Each drive wheel of a robotic mower sits on the shaft of a gearmotor that reaches out through the wall of a sealed tub. This part carries the motor and closes the wall.

All distances run outward along the axle from the end face of the tub's collar.

- Collar: bore 48.4 mm, outside 56 mm, with four holes for 4.2 mm thread-forming screws on a 70 mm circle, at 45°.
- Motor: 42 mm across, 114 mm long, mounting face at 60 mm. It has four M3 holes on a 35 mm circle, a boss 17.8 mm across and 2 mm high, and a 12 mm shaft.
- The wheel's hub begins at 74 mm and turns.
- Wheel load 118 N at 85 mm; torque 7 N m.
- Hosed from outside (IP56); the shaft needs support close to the wheel.

Yearly need: 60,000.

The wheel load acts 85 mm out from the collar, so the housing is a tube round the motor, screwed to the collar by a square flange. Just outside the flange the tube is about 50 mm over 43.6 mm: 118 x 81 / 5,400 = 1.8 MPa. Stiffness and true seats matter more than strength, hence moulded PA6-GF30.

A 12 x 21 x 5 ball bearing sits in front of the motor, with a 4 mm lip seal outside it. Both share one seat, 9 mm deep. The mould leaves it 0.7 mm small, and it is reamed to 20.97 mm to grip the bearing. The housing ends at 72 mm, 2 mm short of the turning hub.

A 47.8 mm spigot centres the flange in the collar, and a groove in the flange's face takes a 50 x 2 O-ring. The motor enters from behind against a 3 mm wall. Its four screws pass through that wall from the wet side, so they get sealing washers.

The part in build123d (millimetres):

```python
"""Motor housing. z runs outward along the axle from the middle of the mower; the end face of the tub's collar lies at z = 103."""

import functools
import math
from build123d import *

DRAFT = math.tan(math.radians(1))
CLEAR = 4.6
M3_CLEAR = 3.4
COLLAR_END, COLLAR_BORE, FLANGE_SCREWS, MOTOR_FACE, MOTOR_SCREWS = 103, 48.4, 35, 163, 17.5
HOUSING_SEAL = (50, 2)  # O-ring between housing and tub
GRIP, REAM_STOCK = 0.03, 0.7  # a reamed seat's hold on its bearing, and what the mould leaves in it
DRIVE_MOTOR = (42, 114)
HOUSING_FLANGE = 61


def outline(corners, z=0.0, grow=0.0):
    """A closed outline at height z through corners (x, y) or (x, y, radius), grown all round by grow."""
    spots = [Vector(c[0], c[1], z) for c in corners]
    sense = math.copysign(1, sum(a.cross(b).Z for a, b in zip(spots, spots[1:] + spots[:1])))
    ends, arcs = [], []
    for k, here in enumerate(spots):
        come, go = (here - spots[k - 1]).normalized(), (spots[(k + 1) % len(spots)] - here).normalized()
        out = Vector(come.Y + go.Y, -come.X - go.X, 0) * (sense / (1 + come.dot(go)))
        here, turn = here + out * grow, math.atan2(come.cross(go).Z, come.dot(go))
        radius = max(corners[k][2] + grow * sense * math.copysign(1, turn), 0.3) if corners[k][2:] and corners[k][2] else 0
        reach = radius * math.tan(abs(turn) / 2)
        ends.append((here - come * reach, here + go * reach))
        arcs.append([Edge.make_tangent_arc(ends[-1][0], come, ends[-1][1])] if radius else [])
    edges = []
    for k, (_, leave) in enumerate(ends):
        arrive = ends[(k + 1) % len(ends)][0]
        edges += arcs[k] + ([Edge.make_line(leave, arrive)] if (arrive - leave).length > 1e-4 else [])
    return Wire(edges)


def oblong(width, length, radius=0.0, x=0.0, y=0.0):
    return [(x + i * width / 2, y + j * length / 2, radius) for i, j in ((-1, -1), (1, -1), (1, 1), (-1, 1))]


def ring_of(count, radius, start=0.0, x=0.0, y=0.0):
    return [(x + radius * math.cos(a := math.radians(start + k * 360 / count)), y + radius * math.sin(a)) for k in range(count)]


def tiers(corners, *levels):
    """A loft of one outline through levels (z, grow): drafted walls, steps and chamfers."""
    return Solid.make_loft([outline(corners, z, grow) for z, grow in levels], ruled=True)


def drafted(corners, root, tip, grow=0.0, draft=DRAFT):
    """An outline drawn from root to tip, narrowing by the draft."""
    return tiers(corners, (root, grow), (tip, grow - abs(tip - root) * draft))


def turned(profile, x=0.0, y=0.0, arc=360):
    """The outline (r, z) or (r, z, radius) revolved about the upright through x, y."""
    return Pos(x, y, 0) * Solid.revolve(Plane.XZ * Face(outline(profile)), arc, Axis.Z)


def rod(d, z0, z1, x=0.0, y=0.0):
    return Solid.make_cylinder(d / 2, abs(z1 - z0), Plane((x, y, min(z0, z1))))


def cored(bearing):
    """The radius of a bearing's seat as the mould leaves it."""
    return (bearing - REAM_STOCK) / 2


def bearing_seat(bearing, mouth, floor, x=0.0, y=0.0, grip=GRIP):
    """What drill and reamer take out of it; the drill's point relieves the shoulder, so that only the outer ring bears."""
    way, seat, drill = math.copysign(1, floor - mouth), (bearing - grip) / 2, (bearing - 0.5) / 2
    return turned([(0, mouth - way), (seat, mouth - way), (seat, floor), (drill, floor), (0, floor + way * drill * math.tan(math.radians(31)))], x, y)


@functools.cache
def make_motor_housing(reamed=True):
    bore, face, pilot_d, seat = DRIVE_MOTOR[0] / 2 + 0.2, MOTOR_FACE, COLLAR_BORE / 2 - 0.3, cored(21)
    with BuildPart() as housing:
        add(drafted(oblong(HOUSING_FLANGE, HOUSING_FLANGE, 6), COLLAR_END, COLLAR_END + 4))
        add(turned([(0, COLLAR_END - 5), (pilot_d - 0.5, COLLAR_END - 5), (pilot_d, COLLAR_END - 4), (pilot_d + 0.05, COLLAR_END + 1), (bore + 4, COLLAR_END + 1),
            (bore + 3, face + 3, 2), (13.7, face + 3, 0.6), (13.5, face + 12), (0, face + 12)]))
        add(turned([(0, COLLAR_END - 6), (bore + 0.7, COLLAR_END - 6), (bore, face), (9, face), (9, face + 3), (seat, face + 3), (seat, face + 11), (11, face + 12),
            (0, face + 12)]), mode=Mode.SUBTRACT)
        if reamed:
            add(bearing_seat(21, face + 12, face + 3), mode=Mode.SUBTRACT)
        add(o_ring_groove(*HOUSING_SEAL, COLLAR_END, 1), mode=Mode.SUBTRACT)
        add([rod(CLEAR, COLLAR_END - 1, COLLAR_END + 5, x, y) for x, y in ring_of(4, FLANGE_SCREWS, 45)]
            + [rod(M3_CLEAR, face - 1, face + 4, x, y) for x, y in ring_of(4, MOTOR_SCREWS)], mode=Mode.SUBTRACT)
    return housing.part


def o_ring_groove(bore, cord, face, way):
    """Squeezes the cord by a quarter."""
    middle, half, floor = (bore + cord) / 2, 0.7 * cord, face + way * 0.75 * cord
    return turned([(middle - half - 0.05, face - way * 0.3), (middle + half + 0.05, face - way * 0.3), (middle + half - 0.05, floor), (middle - half + 0.05, floor)])


result = make_motor_housing()
```
